- Guides one fine drive in a straight line, ±0.06 mm, up to 0.2 mm at the stops, with 15 N along it. No sliding.
- Datum: midway between the drive's two pads; x across the motion, z along it, depth from the pads' faces.
- Pads: 3.4 × 3 mm, at z = ±4.37, M1.6 screws. The lower one moves.
- Frame: face at depth 5.5 mm. A pocket 10.5 × 5 mm, 0.6 mm deep, corners R1.6, is centred at x = 8.25, z = 2.5. M2 threads at x = 5.4 and 11.1.
- Output: two 0.7 mm wires, potted from below at x = 2 and −9.4, depth 1.4 mm.
- Sensor: a scale 0.5 mm thick on the moving side and a head 2 mm thick on the fixed side, facing along x with 0.9 mm between them.
- Room: x = −13.5 to 15.3, z = ±6.4 mm. Its upper left corner is rounded, R3.2 about x = −11.5, z = 3.2.
- Milling only; 300 a year.

Two parallel leaves let the lower bar move along z and hold it in the other directions. Each is 9 mm long, 0.3 mm thick and 4.8 mm wide. They lie on opposite edges of a 12 mm high plate, as far apart as it allows, to resist tilting.

Corner radii of 0.8 mm shorten the free length to 7.4 mm. At the 0.2 mm stop the stress is 3 × 71,000 × 0.3 × 0.2 / 7.4² = 233 MPa, well within 7075-T6.

Bosses 0.3 mm high meet the pads, so the amplifier rubs nowhere else. On the other side a tongue 1 mm high fills the 0.6 mm pocket and keeps the moving bar 0.4 mm off the frame. The M2 heads are sunk 2.2 mm.

The window between moving post and fixed side is 3.4 mm wide: 0.5 for the scale, 2 for the head and 0.9 between them. The wires get 0.75 mm holes: one goes through the 4 mm bar, the other 4.2 mm deep under the post.

All slots are at least 1.6 mm wide, for an ordinary small cutter. The leaves are best cut free last.

The model, in CadQuery:

```python
"""Guide flexure. x and z are the brief's; depth runs along -Y, and the pads' faces lie at y = -3."""

import cadquery as cq

pilot_play = 0.02                     # of the tongue in its pocket, taken off the tongue
small_screw = 1.6
amp_len = 25.6
amp_h = 12
amp_pad_t = 3
amp_close = 0.26
flexure_from, flexure_w, flexure_end, flexure_boss, flexure_r, flexure_chamfer = 3.3, 4.8, 14.5, 0.3, 0.8, 1
leaf_t, leaf_len, leaf_slot, leaf_roots, leaf_slot_end = 0.3, 9, 1.65, (12.4, -1.8), 5.2
moving_bar, moving_post, flexure_slot = 4, -5.2, 1.6
tongue_at = (8.25, 2.5)
tongue_size = (10.5, 5)
tongue_r = 1.6
tongue_h = 1
tongue_pitch = 5.7
m2_hole = 2.2
m2_bore = 4.2
m2_bore_depth = 2.2
wire_pitch = 11.4
wire_back = 3.7
wire_out = 4.4
wire_hole = 0.75
pad_hole_z = (amp_h - amp_pad_t) / 2
flexure_to = flexure_from + flexure_w
# (z, x) points, for the ZX plane
tongue_screws = [(tongue_at[1], tongue_at[0] + s * tongue_pitch / 2) for s in (-1, 1)]
flexure_pads = [(s * (pad_hole_z - amp_close / 2), 0) for s in (-1, 1)]


def flexure_body():
    """A parallelogram of two leaves: the bar that carries the wires can only slide along z."""
    edge, slot, bar = amp_h / 2 - leaf_t, amp_h / 2 - leaf_t - leaf_slot, moving_bar - amp_h / 2
    low, high = leaf_roots
    window = [(low - leaf_len, -edge), (low, -edge), (low, -slot), (leaf_slot_end, -slot), (leaf_slot_end, bar + flexure_slot), (high, bar + flexure_slot),
              (high, edge), (high - leaf_len, edge), (high - leaf_len, slot), (moving_post, slot), (moving_post, bar), (low - leaf_len, bar)]
    plate = (
        cq.Workplane("XZ", origin=(-amp_len / 2, -flexure_from, 0))
        .box(amp_len / 2 + flexure_end, amp_h, flexure_w, centered=(False, True, False))
        .edges("|Y").edges("<X and >Z").chamfer(flexure_chamfer)
    )
    opening = cq.Workplane("XZ", origin=(0, -flexure_from, 0)).polyline(window).close().extrude(flexure_w)
    mid = -(flexure_from + flexure_to) / 2
    corners = [
        opening.edges("|Y").edges(cq.selectors.NearestToPointSelector((window[k][0], mid, window[k][1]))).val()
        for k in (0, 1, 2, 4, 6, 7, 8, 10)
    ]
    return plate.cut(opening.newObject(corners).fillet(flexure_r))


def tongue_body(play=0):
    return (
        cq.Workplane("XZ", origin=(tongue_at[0], -flexure_to, tongue_at[1]))
        .rect(tongue_size[0] - play, tongue_size[1] - play)
        .extrude(tongue_h)
        .edges("|Y").fillet(tongue_r - play / 2)
    )


back = cq.Workplane("ZX", origin=(0, -flexure_from, 0))
wires = (
    cq.Workplane("XY", origin=(-wire_back, -wire_out, -amp_h / 2))
    .rarray(wire_pitch, 1, 2, 1)
    .circle(wire_hole / 2)
    .extrude(moving_bar + 0.2)
)
bosses = back.pushPoints(flexure_pads).circle(amp_pad_t / 2).extrude(flexure_boss)

guide = (
    flexure_body()
    .union(tongue_body(pilot_play))
    .union(bosses)
    .copyWorkplane(back)
    .pushPoints(tongue_screws)
    .cboreHole(m2_hole, m2_bore, m2_bore_depth)
    .copyWorkplane(cq.Workplane("ZX"))
    .pushPoints(flexure_pads)
    .hole(small_screw)
    .cut(wires)
)

result = guide
```
